Upper half of the wall between the greased gears and the wheels of a powered skate; it keeps grease in and chips out.

- Datum: chassis centre, heights from the floor.
- Gears end at x = 176.5; wheels begin at x = 182. A felt ring on each wheel, 110 mm across, rubs on the wall's outer face at x = 180.
- Wheel axes: y = ±86.8, height 67.5. A gear neck of 90 mm passes through the wall at each. During fitting a wheel moves 6 mm inwards along y to mesh.
- A 35 mm pin passes at y = 0, height 73.5. Round it a washer on the gears, 43 mm across, comes out as far as x = 177.3.
- The wall's lower half ends at 67.1.
- Above: a ledge at x = 169 to 182, underside at 135.
- End plates: inner faces at y = ±180, M5 threads at x = 194, heights 80 and 116.
- Load: felt pressure and knocks only.
- 600 a year.

The wall has 5.5 mm between gears and wheels. Two millimetres of S235 leave 1.5 mm to the gears, 0.7 mm to the washer round the pin and 2 mm to the wheels. Laser cutting and a few bends make it without tooling.

Its lower edge lies at the axles' height, so each neck opening is open below and a wheel can come up from underneath. The openings are 92 mm, which gives the necks 1 mm all round, and they run 6 mm further outwards for the move into mesh. The felt still covers that end: 46 + 6 = 52 mm against its radius of 55. The pin has 0.4 mm of clearance.

A long thin wall would flutter against the felt, so its top is bent 16 mm toward the gears as a stiffening lip, 0.4 mm under the ledge. At each end a 25 mm foot turns toward the wheels and lies flat along the end plate, with two 5.5 mm holes for M5 screws. Sealant closes the joints, and must also fill the hole of 5.5 by 5.4 mm that the bends leave at each top corner.

The end plates stand 360 mm apart. Paint or a small error in welding or bending would keep a guard of that same length from going in, so it measures 359 mm over its feet; sealant fills the 0.5 mm at each end.

The part in CadQuery (millimetres):

```python
"""Gear guard. The upper half of the gear case's wall, stiffened by a lip under the cover's ledge. It is bedded in sealant.."""

import math
import cadquery as cq

PLATE = 10
HALF_W, HALF_L = 285, 190
BAY_L = HALF_L - PLATE
FRAME_TOP = 138
SIDE_X = HALF_W - PLATE
LEDGE_T = 3
PAN_T = 2
PAN_GAP = 0.4
GUARD_LIP, GUARD_FOOT, GUARD_SCREW_X, GUARD_SCREW_ZS = 16, 25, 194, (80, 116)
GUARD_GAP = 0.5  # to each end plate, for paint and small errors; sealant fills it
WHEEL_D = 135
WHEEL_W = 90
WHEEL_GAP = 3
CASE_GAP = 2
AXLE_Z, WHEEL_X = WHEEL_D / 2, SIDE_X - WHEEL_GAP - WHEEL_W
CASE_X = WHEEL_X - CASE_GAP  # outer face of the gear case
MODULE = 3
WHEEL_TEETH = 34
QUILL_TEETH = 24
AXLE_REACH, LAY_RISE = MODULE * (WHEEL_TEETH + QUILL_TEETH) / 2, 6  # the pin at y = 0 lies 6 mm higher than the wheel axes
AXLE_DIP = math.degrees(math.asin(LAY_RISE / AXLE_REACH))
AXLE_Y, LAY_Z = AXLE_REACH * math.cos(math.radians(AXLE_DIP)), AXLE_Z + LAY_RISE
LAY_HEAD_D = 35
GEAR_NECK_D, NECK_GAP = 90, 1  # the wheel gear's neck passes through the wall of the gear case
NECK_WAY, MESH_WAY = GEAR_NECK_D + 2 * NECK_GAP, 2 * MODULE  # a wheel slides so far into mesh, in a way that its felt ring covers

PAN_BEND = 2 * PAN_T + 1
GUARD_TOP = FRAME_TOP - LEDGE_T - PAN_GAP
GUARD_END = BAY_L - GUARD_GAP

wall, shoulder = CASE_X - PAN_T, GUARD_TOP - PAN_BEND

# wall with a foot bent at each end
rise = shoulder - AXLE_Z
pan = (
    cq.Workplane("XY", origin=(wall, 0, AXLE_Z))
    .box(GUARD_FOOT, 2 * GUARD_END, rise, centered=(False, True, False))
    .edges("|Z and <X")
    .fillet(2 * PAN_T)
)
pan_inside = (
    cq.Workplane("XY", origin=(CASE_X, 0, AXLE_Z))
    .box(GUARD_FOOT, 2 * (GUARD_END - PAN_T), rise, centered=(False, True, False))
    .edges("|Z and <X")
    .fillet(PAN_T)
)

# lip under the cover's ledge
lip_l = 2 * (GUARD_END - PAN_BEND)
lip = (
    cq.Workplane("XY", origin=(CASE_X - GUARD_LIP, 0, shoulder))
    .box(GUARD_LIP, lip_l, PAN_BEND, centered=(False, True, False))
    .edges("|Y and >X and >Z")
    .fillet(2 * PAN_T)
)
lip_inside = (
    cq.Workplane("XY", origin=(CASE_X - GUARD_LIP, 0, shoulder))
    .box(GUARD_LIP - PAN_T, lip_l, PAN_BEND - PAN_T, centered=(False, True, False))
    .edges("|Y and >X and >Z")
    .fillet(PAN_T)
)

# Clearance for M5 at each x, z, in both ends.
end_holes = (
    cq.Workplane("XZ")
    .pushPoints([(GUARD_SCREW_X, z) for z in GUARD_SCREW_ZS])
    .circle(5.5 / 2)
    .extrude(BAY_L, both=True)
)

# Where the wheel gears' necks and the lay pin leave the gear case.
neck_ways = (
    cq.Workplane("YZ", origin=(wall, 0, 0))
    .pushPoints([(s * (AXLE_Y + MESH_WAY / 2), AXLE_Z) for s in (-1, 1)])
    .slot2D(MESH_WAY + NECK_WAY, NECK_WAY)
    .extrude(PAN_T)
)
lay_way = (
    cq.Workplane("YZ", origin=(wall, 0, 0))
    .center(0, LAY_Z)
    .circle(LAY_HEAD_D / 2 + PAN_GAP)
    .extrude(PAN_T)
)

result = (
    pan.cut(pan_inside)
    .union(lip.cut(lip_inside))
    .cut(end_holes)
    .cut(neck_ways)
    .cut(lay_way)
)
```
